Where a bait boat's shaft tube ends inside the hull, we need a housing that holds the forward bush and keeps grease in and water out.

Positions run forward from its after face, in mm. A brass tube, 8 outside and 6 inside, enters from astern and is glued in. The drive's mounting bed rests against the after face. A PTFE washer, 14 across with a 3.3 hole, runs against the forward face at z = 32 and takes up to 24 N of astern thrust.

The bush has a body of 6.46 diameter and 9 length, and a flange of 10 x 1 at its forward end. The rotary seal is a 4 x 11 x 6, with its lip 1.5 from its after side. The shaft is 3.96 up to z = 29.4 and thinner beyond.

The seal must be replaceable from ahead. There is room to a radius of 18. Build 400 a year.

Bush and seal have to share one axis, or the lip wears on one side. So both seats are reamed in one chucking, in a turned body of aluminium 6061. It is 16 mm across and 32 mm long.

From ahead there is an 11 mm pocket, 7.5 mm deep: 6 mm for the seal, 1 mm for the bush's flange and 0.5 mm between them. With the seal flush, its lip runs at z = 27.5, on the full shaft diameter. It can be pulled out forward without disturbing the bush.

Behind the pocket a 6.5 mm bore takes the bush. It continues past the bush's end for 7.5 mm, as a room for grease that joins the tube. The tube's socket is 8.1 mm across and 8 mm deep, with a lead-in.

The forward face bears on the washer between 11.8 and 14 mm, about 45 mm², so 24 N gives 0.5 MPa.

The part in FreeCAD (millimetres):

```python
"""Seal housing. From astern: a socket for the tube, a room for grease, the bush's seat, and the lip seal's."""

import FreeCAD as App
import Part
from FreeCAD import Vector

BOND = 0.1
TUBE_D = 8
TUBE_SEAT = 6.5
HOUSING_D, HOUSING_L, HOUSING_SOCKET, LIP_SEAT_L = 16, 32, 8, 7.5  # on the tube's inner end: forward bush and lip seal
LIP_SEAL = (4, 11, 6)


def turned(profile):
    """A round piece about z from its (diameter, z) corners."""
    points = [Vector(d / 2, 0, z) for d, z in profile]
    face = Part.Face(Part.makePolygon(points + points[:1]))
    return face.revolve(Vector(0, 0, 0), Vector(0, 0, 1), 360)


socket, seat, floor = TUBE_D + BOND, LIP_SEAL[1], HOUSING_L - LIP_SEAT_L

result = turned([(socket, 0.4), (socket + 0.8, 0), (HOUSING_D, 0), (HOUSING_D, HOUSING_L - 0.5), (HOUSING_D - 1, HOUSING_L), (seat + 0.8, HOUSING_L), (seat, HOUSING_L - 0.4),
                 (seat, floor), (TUBE_SEAT, floor), (TUBE_SEAT, HOUSING_SOCKET), (socket, HOUSING_SOCKET)])
Part.show(result)
```
